The left forearm of a toy robot is a hollow body in two halves, split level. Design the upper half. The datum is where the shoulder's axis crosses the forearm's centre line.

- Shoulder: a 9 mm journal comes from the body and ends 5.5 mm inboard. Its tongue, 7.7 wide and 4.2 thick, runs on to 3.9 mm outboard, with an upright 4.6 mm hole at the datum. The arm must turn with it, without rattle.
- The body's boss ends 10 mm inboard.
- Claw: its cuff bears on the forearm's end, 27.5 mm ahead. A 7.5 mm journal passes the end; a 10.6 mm head starts 2.3 mm behind it. A rubber ring of 1.5 mm cord sits on 8.6 mm, 3.7 to 5.6 mm behind the end. The stem stops at 6.5 mm.
- Lower half: it supports this one 2.1 mm below the split, at the datum and 17 mm ahead, there on the floor of a 4.55 mm socket. At both places a 2.2 mm tapping screw comes up through it and enters this half by 5.1 mm.
- A child's twist bends the forearm with 0.45 N m.
- 200,000 a year.

The two halves have to clamp a tongue and let a claw turn, so everything is shaped round the split. ABS, injection moulded, gives a half shell 14 mm across with 1.5 mm walls.

A 4.4 mm post goes down through the tongue's hole and takes a screw from below. It pins the arm to the shoulder. Two ribs beside it end within 0.05 mm of the tongue's top, which leaves almost no rattle. A second post, 17 mm ahead, closes the front and stays 1.8 mm clear of the claw's stem.

The end wall is 2.2 mm, which fits between cuff and head with 0.1 mm of play. Behind it the bore is 11 mm, so the ring's cord is squeezed from 1.5 to 1.2 mm. The bore is eased at the split so that closing doesn't pinch the ring.

The forearm's wall is thinnest at a 0.3 mm groove round it. If the halves share the bending without helping each other, each sees 225 N mm / 21 mm³, about 11 MPa, low for ABS.

The model, in build123d:

```python
"""Arm top left."""

import math
from functools import cache
from build123d import *

THIN_WALL = 1.5
RIB = 1.1
CORE_DRAFT = 0.5  # ribs and pilot holes
PLAY = 0.1
RING_W = 1.85
RING_LEAD = 0.35
PILOT_D = 1.8
POST_D = 4.4
BOSS_X = 26.5
ARM_X = 36.5
ARM_D, ARM_BACK, ARM_L, ARM_RING_Y, ARM_COLLAR_D = 14, 2.3, 27.5, -15.5, 12
STUB_D = 9
TONGUE_W = 7.7
TONGUE_T = 4.2
CLAMP_X = (-2.4, 2.4)  # this half's ribs, which bear on the shoulder's tongue
ARM_SCREWS, WRIST_WALL, WRIST_D, WRIST_R = [(0, 0), (0, -17)], 2.2, 7.5, 0.3
WRIST_BORE = ARM_D - 2 * THIN_WALL
WRIST_HEAD_T = 1.4


def tan(angle):
    return math.tan(math.radians(angle))


def level(axis, height):
    """The sketch plane across an axis. Its coordinates are (y, z) for X, (x, z) for Y and (x, y) for Z."""
    return {"X": Plane.YZ.offset(height), "Y": Plane.XZ.offset(-height), "Z": Plane.XY.offset(height)}[axis]


def outline(circles, inset=0.0):
    """Arcs and tangents round (u, v, radius) circles, anticlockwise. A negative radius is a hollow corner."""
    rings = [(Vector(u, v), r - inset) for u, v, r in circles]
    runs = []
    for (a, ra), (b, rb) in zip(rings, rings[1:] + rings[:1]):
        out = (b - a).normalized().rotate(Axis.Z, -math.degrees(math.acos((ra - rb) / (b - a).length)))
        runs.append((a + out * ra, b + out * rb, out.rotate(Axis.Z, 90)))
    edges = []
    for (_, start, way), (end, onward, _) in zip(runs[-1:] + runs, runs):
        edges += [Edge.make_tangent_arc(start, way, end), Edge.make_line(end, onward)]
    return Wire(edges)


def slot(a, b, width):
    return [(*a, width / 2), (*b, width / 2)]


def tapered(axis, circles, *rows):
    """The outline lofted through (height, inset) rows."""
    return Solid.make_loft([level(axis, height) * outline(circles, inset) for height, inset in rows], ruled=True)


def drafted(axis, circles, tip, root, angle=CORE_DRAFT):
    """A rib or a pocket: true to its outline at the tip, wider at the root."""
    return tapered(axis, circles, (tip, 0), (root, -abs(tip - root) * tan(angle)))


def block(x0, x1, y0, y1, z0, z1):
    return Solid.make_box(abs(x1 - x0), abs(y1 - y0), abs(z1 - z0), Plane((min(x0, x1), min(y0, y1), min(z0, z1))))


def turned(axis, at, *rows):
    """A body of revolution through (height, diameter) rows."""
    way = -1 if axis == "Y" else 1
    corners = [(0, 0, way * rows[0][0]), *[(d / 2, 0, way * height) for height, d in rows], (0, 0, way * rows[-1][0])]
    return level(axis, 0).location * Location(at) * Solid.revolve(Face(Wire.make_polygon(corners)), 360, Axis.Z)


def pin(axis, at, d, start, end):
    return turned(axis, at, (start, d), (end, d))


def bore(axis, at, mouth, floor, d, taper=0.0):
    """A cored hole with a lead-in."""
    way = math.copysign(1, floor - mouth)
    return turned(axis, at, (mouth - way * 0.05, d + 0.7), (mouth + way * 0.3, d), (floor, d - taper))


def pilot(axis, at, mouth, floor):
    """The hole for a tapping screw."""
    return bore(axis, at, mouth, floor, PILOT_D, 2 * abs(floor - mouth) * tan(CORE_DRAFT))


def split_bore(axis, at, d, start, end):
    """A bore across a seam, eased at the seam so that it closes over a rubber ring without pinching it."""
    a, b = [(at[0] + way * (d / 2 + RING_LEAD - 0.2), at[1], 0.2) for way in (1, -1)]
    return tapered(axis, [a, (*at, d / 2), b, (*at, d / 2)], (start, 0), (end, 0))


def within(skin, *features):
    """Ribs and posts, trimmed where they run into a wall."""
    return [solid for feature in features for solid in (feature & skin).solids()]


ARM_COLLAR_X = BOSS_X + 0.02 - ARM_X
WRIST_HEAD_Y = WRIST_WALL + PLAY  # from the forearm's end
WRIST_RING_Y = WRIST_HEAD_Y + WRIST_HEAD_T
WRIST_BEAD_Y = WRIST_RING_Y + RING_W


def capsule(inset=0.0):
    r = ARM_D / 2 - inset
    front, bevel = -ARM_L + (WRIST_WALL * inset / THIN_WALL), 2 - 1.15 * inset
    ring = [] if inset else [(r, ARM_RING_Y + 0.35), (r - 0.3, ARM_RING_Y), (r, ARM_RING_Y - 0.35)]
    with BuildPart() as body:
        with BuildSketch():
            with BuildLine():
                Polyline((r, ARM_BACK), *ring, (r, front + 1.1 * bevel), (r - bevel, front), (0, front), (0, ARM_BACK + r))
                RadiusArc((0, ARM_BACK + r), (r, ARM_BACK), r)
            make_face()
        revolve(axis=Axis.Y)
    return body.part.rotate(Axis.Y, 90)


def arm_bores():
    d, inside = WRIST_D + 2 * PLAY, WRIST_WALL - ARM_L
    wrist = turned("Y", (0, 0), (-60, d + 2 * WRIST_R), (-ARM_L, d + 2 * WRIST_R), (WRIST_R - ARM_L, d), (inside - WRIST_R, d), (inside + 1, d + 2 * WRIST_R + 2))
    return [pin("X", (0, 0), STUB_D + PLAY, -30, -2), wrist, split_bore("Y", (0, 0), WRIST_BORE, WRIST_RING_Y - 0.3 - ARM_L, WRIST_BEAD_Y + 0.3 - ARM_L)]


def arm_shell(half):
    with BuildPart() as shell:
        add(capsule())
        add(pin("X", (0, 0), ARM_COLLAR_D, ARM_COLLAR_X, 0))
        add(capsule(THIN_WALL), mode=Mode.SUBTRACT)
        add(arm_bores(), mode=Mode.SUBTRACT)
        add(block(-20, 20, -40, 20, 0, -half * 20), mode=Mode.SUBTRACT)
    return shell.part


@cache
def make_arm_top_left():
    with BuildPart() as shell:
        add(arm_shell(1))
        clamps = [drafted("Z", slot((x, -TONGUE_W / 2), (x, TONGUE_W / 2), RIB), TONGUE_T / 2 + 0.02, 8) for x in CLAMP_X]
        posts = [turned("Z", at, (-TONGUE_T / 2, POST_D - 0.6), (0.3 - TONGUE_T / 2, POST_D), (8, POST_D + 0.17)) for at in ARM_SCREWS]
        add(within(capsule(0.7), *clamps, *posts))
        add([pilot("Z", at, -TONGUE_T / 2, ARM_D / 2 - THIN_WALL - 0.2) for at in ARM_SCREWS], mode=Mode.SUBTRACT)
    return shell.part


result = make_arm_top_left()
```
